- Upper end of a stand that carries a large robot arm. Datum: centre of the upper face.
- Below it stands a round steel column, 930 mm outside and 910 inside.
- On it stand the arm's four feet, at 45, 135, 225 and 315°, between about 300 and 450 mm from the centre.
- Each foot has two M24 × 100 bolts on an 800 mm circle, 7.5° either side of the foot's middle. Foot and washer take up 59 mm of their length.
- Two 20 mm pins, 50 long and half sunk, locate the arm on the same circle at 45 and 225°.
- Overturning moment: 21 kNm in service, 37 kNm in an emergency stop.
- The feet need a face flat within 0.2 mm.
- Indoors, in wood dust. Up to 1,500 a year, in small lots.

The face must stay flat under 37 kNm, and the bolts need depth. Each M24 has 100 − 59 = 41 mm left for thread, so the plate is 42 mm thick and tapped right through. The worst bolt sees about 37 × 0.40 / 0.64 = 23 kN, or 65 MPa on its 353 mm².

The plate is flame cut from S235, which welds readily to the column. Its outside matches the column's 930 mm. A 500 mm hole in the middle, where no foot stands, saves 65 kg.

Welding would pull a finished face out of flat. The plate is therefore cut with stock, welded and stress relieved, and only then faced, tapped and reamed. The two pin holes are reamed 25 mm deep, half a pin's length. The upper rim has a 1 mm chamfer. The whole is painted but for the face under the feet, the threads and the pin holes, which are masked: paint would creep under the bolts' load and spoil the pins' fit.

The model, in CadQuery:

```python
"""Pedestal top, drawn as faced. The origin is the centre of its underside; the brief's datum, the centre of the upper face, lies at z = 42."""

import math
import cadquery as cq


def polar(r, angle, about=(0, 0)):
    return about[0] + r * math.cos(math.radians(angle)), about[1] + r * math.sin(math.radians(angle))


def circle_of(d, count, start=0):
    return tuple(polar(d / 2, start + 360 * k / count) for k in range(count))


PEDESTAL_D = 930
RIM_CHAMFER = 1  # on the flame-cut plates
TOP_PLATE_T, TOP_PLATE_HOLE = 42, 500
FEET = (45, 135, 225, 315)
BASE_CIRCLE = 800
BASE_BOLT_D = 24
BASE_BOLTS = tuple(polar(BASE_CIRCLE / 2, a + b) for a in FEET for b in (-7.5, 7.5))
BASE_DOWELS, BASE_DOWEL_D, BASE_DOWEL_IN = circle_of(BASE_CIRCLE, 2, FEET[0]), 20, 25

part = (
    cq.Workplane("XY")
    .circle(PEDESTAL_D / 2)
    .circle(TOP_PLATE_HOLE / 2)
    .extrude(TOP_PLATE_T)
    .faces(">Z")
    .edges(cq.selectors.RadiusNthSelector(-1))
    .chamfer(RIM_CHAMFER)
)

# Base bolts, tapped through
part = (
    part.faces(">Z")
    .workplane(origin=(0, 0, 0))
    .pushPoints(BASE_BOLTS)
    .hole(BASE_BOLT_D)
)

# Guide pins: drilled 1 deeper than they are reamed
part = (
    part.faces(">Z")
    .workplane(origin=(0, 0, 0))
    .pushPoints(BASE_DOWELS)
    .hole(BASE_DOWEL_D - 0.3, BASE_DOWEL_IN + 1)
    .faces(">Z")
    .workplane(origin=(0, 0, 0))
    .pushPoints(BASE_DOWELS)
    .hole(BASE_DOWEL_D, BASE_DOWEL_IN)
)

result = part
```
